- Carries a round ornamental dome on the left side of a robot's skirt, and fills the wedge between the dome's flat back and the sloping skin.
- Datum: floor level under the robot's centre.
- Dome: 54 mm across, with a spigot 48 mm across and 3 long on its back. The middle of its rim plane lies 274 mm to the left, 12 ahead and 121 up. Its axis points left and 20° upward.
- Skin, on that upright section: 281 mm out at a height of 94, 261 at 121, 240 at 148. It also curves back to front, with a radius of about 235 mm.
- An upright seam in the skin passes 12 mm behind the dome's middle.
- The hem stands 300 mm out. Nothing here may reach past it, so that chairs touch the hem first.
- Visible, wiped daily; 100 a year.

The skin slopes more than the dome does, so the gap under the dome's rim grows from about 2.5 mm at the bottom to 19.5 mm at the top. A ring cut to the skin's own curve closes it. No two sections are alike, so it is sintered in nylon, then filled and painted.

- The front is 58 mm across, which leaves a 2 mm border round the dome.
- The outside flares toward the skin, to 62 mm across at 18 mm of depth, so the collar seems to grow out of the skirt.
- The bore is 48.2 mm, with 0.1 mm of adhesive round the dome's spigot and a 0.6 mm lead-in.
- The back follows the skin at 0.1 mm, a thin, even bond line. It lies across the seam and covers it there.
- Its lowest edge reaches 284 mm out, 16 mm inside the hem.

The model, in build123d:

```python
"""Left dome collar."""

import math
from functools import cache
from build123d import *

FIT = 0.1  # bond line between a shell and what is glued to it
BODY_ROWS = (
    (10, 298, 272, 298, 2.0, 2.3),
    (60, 295, 274, 302, 2.0, 2.3),
    (120, 259, 247, 268, 2.0, 2.3),
    (190, 211, 199, 215, 2.0, 2.3),
    (270, 165, 141, 158, 2.0, 2.3),
    (350, 140, 104, 122, 2.1, 2.3),
    (420, 140, 97, 111, 2.2, 2.3),
    (490, 153, 104, 115, 2.3, 2.3),
    (570, 169, 116, 131, 2.3, 2.3),
    (660, 181, 120, 149, 2.3, 2.3),
    (740, 174, 109, 147, 2.3, 2.3),
    (810, 150, 91, 124, 2.3, 2.3),
    (875, 127, 74, 100, 2.3, 2.5),
    (935, 116, 74, 88, 2.3, 2.7),
    (1000, 123, 86, 87, 2.4, 2.7),
    (1070, 136, 100, 90, 2.7, 2.7),
    (1135, 141, 98, 91, 2.9, 2.8),
    (1182, 141, 86, 84, 2.9, 2.8),
    (1208, 135, 75, 73, 2.8, 2.7),
    (1222, 116, 66, 64, 2.6, 2.6),
    (1227, 88, 59, 58, 2.4, 2.4),
    (1230, 64, 53, 53, 2.1, 2.1),
    (1236, 51, 49, 49, 2.0, 2.0),
    (1246, 47, 47, 47, 2.0, 2.0),
    (1258, 47, 47, 47, 2.0, 2.0),
    (1272, 47, 47, 47, 2.0, 2.0),
)
FLANK_STEP = (2.4, 1.4)
DOME_AT = (274, -12, 121)
DOME_TILT = 20
COLLAR_D = 58
DOME_SPIGOT = 48
COLLAR_H = 36


def fair(rows):
    """The natural cubic spline through the rows, as a function of the row's number."""
    gaps = [math.dist(a[:4], b[:4]) for a, b in zip(rows, rows[1:])]
    bends = [[0.0] * len(rows[0]) for _ in rows]
    for _ in range(30):
        for k, (g, h) in enumerate(zip(gaps, gaps[1:]), 1):
            bends[k] = [(6 * ((c - b) / h - (b - a) / g) - g * p - h * q) / (2 * (g + h)) for a, b, c, p, q in zip(*rows[k - 1:k + 2], bends[k - 1], bends[k + 1])]

    def row(s):
        k = min(max(int(s), 0), len(gaps) - 1)
        t, u = s - k, k + 1 - s
        return [u * a + t * b + gaps[k] ** 2 / 6 * ((u ** 3 - u) * p + (t ** 3 - t) * q) for a, b, p, q in zip(rows[k], rows[k + 1], bends[k], bends[k + 1])]
    return row


def oval(turn, fullness):
    """A point of the unit superellipse."""
    c, s = math.cos(turn), math.sin(turn)
    r = (abs(c) ** fullness + abs(s) ** fullness) ** (-1 / fullness)
    return c * r, s * r


def lofted(spot, stations, wall, around=24, bent=False):
    """The solid through the sections spot(station, turn), which run anticlockwise; wall(station) moves its face inward. A bent one has two seams, which keep it from twisting."""
    wires = []
    for s in stations:
        turns = [math.tau * (k / around + 0.25) for k in range(around)]
        points = [spot(s, t) - (spot(s, t + 1e-4) - spot(s, t - 1e-4)).cross(spot(s + 1e-3, t) - spot(s - 1e-3, t)).normalized() * wall(s) for t in turns]
        if s in (stations[0], stations[-1]):  # the ends are flat
            across = (spot(s, 0) - spot(s, math.pi)).cross(spot(s, math.pi / 2) - spot(s, -math.pi / 2)).normalized()
            middle = sum(points, Vector()) / around
            points = [p - across * (p - middle).dot(across) for p in points]
        if bent:
            ring, half = points * 2, around // 2
            way = lambda k: (ring[k + 1] - ring[k - 1]) * (2 / 3) - (ring[k + 2] - ring[k - 2]) / 12
            wires.append(Wire([Edge.make_spline(ring[k:k + half + 1], [way(k) / pace, way(k + half) / pace], parameters=[pace * i for i in range(half + 1)], scale=False) for k, pace in ((0, 1), (half, 2))]))
        else:
            wires.append(Wire([Edge.make_spline(points, periodic=True, parameters=list(range(around + 1)))]))
    return Solid.make_loft(wires)


def halved(count):
    return [k / 2 for k in range(2 * count - 1)]


body_row = fair(BODY_ROWS)


def body_spot(s, turn):
    z, half, front, back, full_front, full_back = body_row(s)
    depth, full = (back, full_back) if math.sin(turn) > 0 else (front, full_front)
    full += (min(full_front, full_back) - full) * max(0, 1 - 2 * abs(math.sin(turn)))  # both halves curve alike at the seam, so that it lies on the widest line
    u, v = oval(turn, full)
    return Vector(half * u, depth * v, z)


def flank_step(s):
    low, high = FLANK_STEP
    return max(high, low - (low - high) * s / 6)


@cache
def flanks(wall):
    """The skirt with the step of its flanks all round."""
    return lofted(body_spot, halved(10), lambda s: wall - flank_step(s), 32)


def dome_plane(side):
    return Plane((side * DOME_AT[0], *DOME_AT[1:]), x_dir=(0, side, 0), z_dir=Vector(side, 0, 0).rotate(Axis.Y, -side * DOME_TILT))


side = 1

with BuildPart() as part:
    seat = dome_plane(side)
    with BuildSketch(Plane(seat.origin, x_dir=seat.x_dir, z_dir=-seat.y_dir)):
        with BuildLine():
            flare = ThreePointArc((COLLAR_D / 2, 0), (COLLAR_D / 2 + 2, -COLLAR_H / 2), (COLLAR_D / 2 + 9, -COLLAR_H))
            Polyline(flare @ 1, (DOME_SPIGOT / 2 + FIT, -COLLAR_H), (DOME_SPIGOT / 2 + FIT, -0.6), (DOME_SPIGOT / 2 + FIT + 0.6, 0), flare @ 0)
        make_face()
    revolve(axis=Axis(seat.origin, seat.z_dir))
    add(flanks(-FIT), mode=Mode.SUBTRACT)

result = part.part
```
